Above the circuit boards of a racing quadcopter sits a flat floor that carries the camera cage and lifts off with it. 3,000 a year.

From the floor's centre, x across and y fore and aft:

- Four posts, 5 mm across and tapped M3, at (±16.75, ±21). Button heads 5.7 mm across bear on top.
- Two upright cage plates fill x = 14 to 16 mm on each side. Each has a slot 9.96 mm long and 2.05 mm high, centred on y = 0, to locate it. The slot's ends are held within 0.01 mm of their places, and its height is cut to 0.05 mm over the measured thickness of the deck's sheet, here 2 mm. Their solid parts pass through floor level from there out to |y| = 12.2 mm, and hooks reach under the floor from there to |y| = 15 mm.
- The plates come on from the side and must have no play fore and aft.
- Propeller circles of 63.5 mm radius are centred at (±68.9, ±68.9).
- Camera leads go down between the plates and need tying.
- The cutter is 1.5 mm across.

The deck is 2 mm phenolic laminate, drilled and routed flat. Such sheet can run more than 0.05 mm over its nominal thickness, so it is measured before the slots in the cage plates are cut.

On each side a tongue 10 mm long enters the plate's slot. It is 0.04 mm longer than the slot, which removes the play, and its corners are rounded 0.5 mm to lead it in. Its two fitting faces are finished in one set-up, each within 0.01 mm of its place like the slot's ends: at worst the four errors use up the 0.04 mm and still leave no play. Beside it, notches run out to y = 12.4 mm for the solid parts of the plate. Beyond them, the deck lies over the hooks. Round reliefs 1.8 mm across clear the inside corners without cutting into the tongue's fitting faces.

The corners are ears of 3.75 mm radius around the screws. They carry the whole 5.7 mm head and stay 3.6 mm outside the propeller circles.

A window of 8.3 x 16 mm passes the leads, with a 2.5 mm tie hole on each side. There is also a chevron-shaped opening at the front.

CAD program (CadQuery, mm):

```python
"""Deck. The tongue of each side is pressed into a cage plate, as far as the floors of the two notches."""

from math import acos, atan2, cos, hypot, sin
import cadquery as cq

PLATE_T = 2
SCREW_HOLE = 3.2
TAB_LEAD = 0.5  # radius that leads a tab in
RELIEF = 1.8  # across the round in an inside corner; it leaves the fitting face whole
CROSS_POST_L = 28
POST_X, POST_Y = 16.75, 21  # a flight controller of 36 x 36 fits between the posts
EAR_R = 3.75
TONGUE_W, NOTCH_END = 10, 12.4
WINDOW_W, WINDOW_R, WINDOW_END = 8.3, 1.5, 13.8
WINDOW_L = 16  # for the camera's leads
TIE_HOLE, TIE_X, TIE_Y = 2.5, 10, 9.3
CHEVRON_NOSE, CHEVRON_BACK, CHEVRON_WING = -20.5, -14.3, (7.6, -10.7)
CHEVRON_CORNER, CHEVRON_BACK_R = 0.8, 8
CAGE_IN = CROSS_POST_L / 2
CAGE_OUT = CAGE_IN + PLATE_T

flank_x, flank_y = CAGE_OUT - POST_X, NOTCH_END - POST_Y
ear_angle = atan2(flank_y, flank_x) + acos(EAR_R / hypot(flank_x, flank_y))
ear_end = (POST_X + EAR_R * cos(ear_angle), POST_Y + EAR_R * sin(ear_angle))
tongue = TONGUE_W / 2

# a quarter of the outline, mirrored to the whole plate
deck = (
    cq.Workplane("XY")
    .lineTo(0, POST_Y + EAR_R)
    .lineTo(POST_X, POST_Y + EAR_R)
    .threePointArc((POST_X + EAR_R, POST_Y), ear_end)
    .lineTo(CAGE_OUT, NOTCH_END)
    .lineTo(CAGE_IN, NOTCH_END)
    .lineTo(CAGE_IN, tongue)
    .lineTo(CAGE_OUT - TAB_LEAD, tongue)
    .tangentArcPoint((TAB_LEAD, -TAB_LEAD))
    .lineTo(CAGE_OUT, 0)
    .close()
    .extrude(PLATE_T)
    .mirror("XZ", union=True)
    .mirror("YZ", union=True)
)

wing_x, wing_y = CHEVRON_WING
chevron = (
    cq.Workplane("XY")
    .polyline([(0, CHEVRON_NOSE), (wing_x, wing_y), (0, CHEVRON_BACK), (-wing_x, wing_y)])
    .close()
    .extrude(PLATE_T)
    .edges("|Z").edges(">>Y[1]").fillet(CHEVRON_BACK_R)
    .edges("|Z").edges("<Y or >Y").fillet(CHEVRON_CORNER)
)

window = (
    cq.Workplane("XY")
    .center(0, WINDOW_END - WINDOW_L / 2)
    .rect(WINDOW_W, WINDOW_L)
    .extrude(PLATE_T)
    .edges("|Z").fillet(WINDOW_R)
)

result = (
    deck.cut(chevron)
    .cut(window)
    .faces(">Z").workplane(origin=(0, 0, 0))
    .rarray(2 * POST_X, 2 * POST_Y, 2, 2).hole(SCREW_HOLE)
    .pushPoints([(TIE_X, TIE_Y), (-TIE_X, TIE_Y)]).hole(TIE_HOLE)
    .rarray(2 * CAGE_IN, 2 * NOTCH_END - RELIEF, 2, 2).hole(RELIEF)
    .rarray(2 * CAGE_IN, 2 * tongue + RELIEF, 2, 2).hole(RELIEF)
)
```
